Our toy dinosaur needs clawed hands, one design for left and right if possible, 300,000 a year in all.

The wrist is a fork in two halves, which are screwed together sideways round the hand. Taking the middle of the wrist as datum, the fork leaves a round gap 18.8 mm across and 8.4 mm wide. In each cheek is a square socket of 3.2 mm, which ends 6.7 mm from the middle. The sockets set the hand's angle, and it must not turn in them.

The hand should show three spread claws, the longest reaching some 35 to 40 mm from the wrist. Children will bend and pull them, and may fall on them, so nothing may be sharp or snap off. The moulds have two parts and no side cores.

Soft TPE settles the safety question: claws of this length bend away under a child, where rigid ones would poke or break.

The hub is a disc, 18 mm across and 8 mm wide, with 0.2 mm to each cheek of the fork. A 3 mm square bar, 13 mm long, runs through it into both sockets. It fixes the angle without a screw, and closing the fork traps it. In soft TPE it would do neither. Only 1 N across the tip of a long claw turns the hand with 37 N mm, which is 37 / (2 x 0.208 x 3³) = 3.3 MPa of shear in the bar's two ends; soft TPE has a shear modulus of only 1 to 2 MPa, so they would twist and slip round. A pull of 90 N, as in toy tests, would put 90 / (2 x 9) = 5 MPa on ends that reach 2.3 mm into the sockets, and fold them out. So the bar is part of a hard core of polycarbonate with the TPE moulded round it: on the bar sits a block of 10 x 10 mm, 6 mm along the bar, in the middle of the hub. The TPE is a grade that bonds to polycarbonate, and covers the block by at least 0.7 mm. The mould holds this core by the bar's ends. Core and TPE are two pieces: the program draws both, and its result is the TPE, with the core's room in it.

The same pull loads each end of the bar with 45 N, 2.35 mm from the block, and bends it with 45 x 2.35 / (3³ / 6) = 23.5 MPa; polycarbonate yields at some 60. A twist of 0.34 N m, also as in toy tests, puts 340 / (2 x 0.208 x 3³) = 30 MPa of shear in the ends. Polycarbonate takes some 40, but ABS only some 25, so the core is not of ABS.

The three claws spread along the hub's axis. Two reach 37 mm forward of the wrist and the third 22 mm. Each swells to 9.2 mm across and ends in a blunt tip.

All their centre lines lie in one plane, which also holds the hub's axis. The mould parts there, so hub, bar and claws need no side core. The hand is symmetrical about that plane, so turned over it becomes the other hand. The core is too, and parts in the same plane, so one mould for the core and one for the TPE serve both arms.

CAD program (CadQuery, mm):

```python
"""Hand. Three soft claws on a hub, moulded round a hard core with a square key."""

import cadquery as cq

HAND_HUB = (18, 8)
CORE_BLOCK = (10, 6)  # across the bar, both ways, and along it
FINGERS = [((-5, -1), (-37, -11)), ((-5, 1), (-37, 4)), ((-10, 1), (-22, 19))]

radius, half = HAND_HUB[0] / 2, HAND_HUB[1] / 2
side, reach = CORE_BLOCK

# polycarbonate, a piece of its own
core = cq.Workplane("XY").box(3, 3, 13).union(cq.Workplane("XY").box(side, side, reach))

# TPE
part = (
    cq.Workplane("XY")
    .workplane(offset=-half)
    .circle(radius)
    .extrude(2 * half)
    .edges("%CIRCLE")
    .fillet(half - 1)
)
for root, tip in FINGERS:
    a, b = cq.Vector(0, *root), cq.Vector(0, *tip)
    stations = [(a + (b - a) * along, r) for along, r in ((0, 2.4), (0.16, 3.9), (0.35, 4.6), (0.65, 3.8), (0.92, 2.6), (0.98, 2), (1.01, 0.8))]
    rings = [cq.Workplane(cq.Plane(p, (1, 0, 0), b - a)).circle(r).val() for p, r in stations]
    part = part.union(cq.Workplane(obj=cq.Solid.makeLoft(rings)))

result = part.cut(core)
```
